A boom's lift cylinder pushes on an 80 mm pin that runs through four upright lugs under the boom, two on each side. This part ties the inner and outer lug of one side together.

Datum: the pin's axis, with distances along the boom and upward.
- The facing sides of the two lugs are 80 mm apart, and the pin crosses that space.
- The boom's underside is 85 mm above the pin's axis.
- Ahead of the pin, the lugs reach 230 mm along the boom's underside and taper down to the pin.
- The cylinder pushes with up to 640 kN, forward and 11 to 21° upward. If the pin bends, the inner lug takes more than its half. Up to 160 kN must then reach the outer one through this part.

Six to a machine, 240 a year.

The force to be passed on lies roughly along the lugs, so a flat web between them carries its share as shear in its own plane. It is a plain rectangle of S355, 207 × 80 × 10 mm, laser-cut. The 80 mm fills the space between the lugs, and the two long edges are welded to them.

Even with the whole 160 kN along the web, the shear stress is 160,000 / (207 × 10) = 77 N/mm², so 10 mm is enough. The push is in fact 19 to 29° flatter than the web, which would bend under a force across its face. The boom's underside, to which the inner lug is welded, takes the difference along the boom, and leaves the web 160 × sin 21° / sin 40° = 89 kN at most.

The web slopes up and forward at about 40°. It starts 45 mm ahead of the pin's axis and 55 mm below it, and ends 8 mm under the boom. On that line it stays within the taper of the lugs, and its face keeps 26 mm off the pin, which can still be driven out. There are no holes or cut corners, which suits a piece made 240 times a year.

The model, in CadQuery:

```python
"""Lug web, drawn lying flat: x runs up its slope from the lower end, y outward from the boom's middle, and z = 0 is the middle of its thickness.

LIFT_EYE, the pin's axis, and LUG_WEB, the web's line, are given along the boom from its foot pin and upward from its mid-height.
"""

import math
import cadquery as cq

LIFT_EYE = (1780, -290)
LIFT_GAP = 100
BOOM_WALL = 10
PLATE = 20
OUTER = (300, 410)

LUG_WEB = ((LIFT_EYE[0] + 45, LIFT_EYE[1] - 55), (LIFT_EYE[0] + 205, -OUTER[1] / 2 - 8))

web = (
    cq.Workplane("XY", origin=(0, LIFT_GAP / 2 + PLATE, 0))
    .box(math.dist(*LUG_WEB), OUTER[0] / 2 - LIFT_GAP / 2 - PLATE, BOOM_WALL, centered=(False, False, True))
)

result = web
```
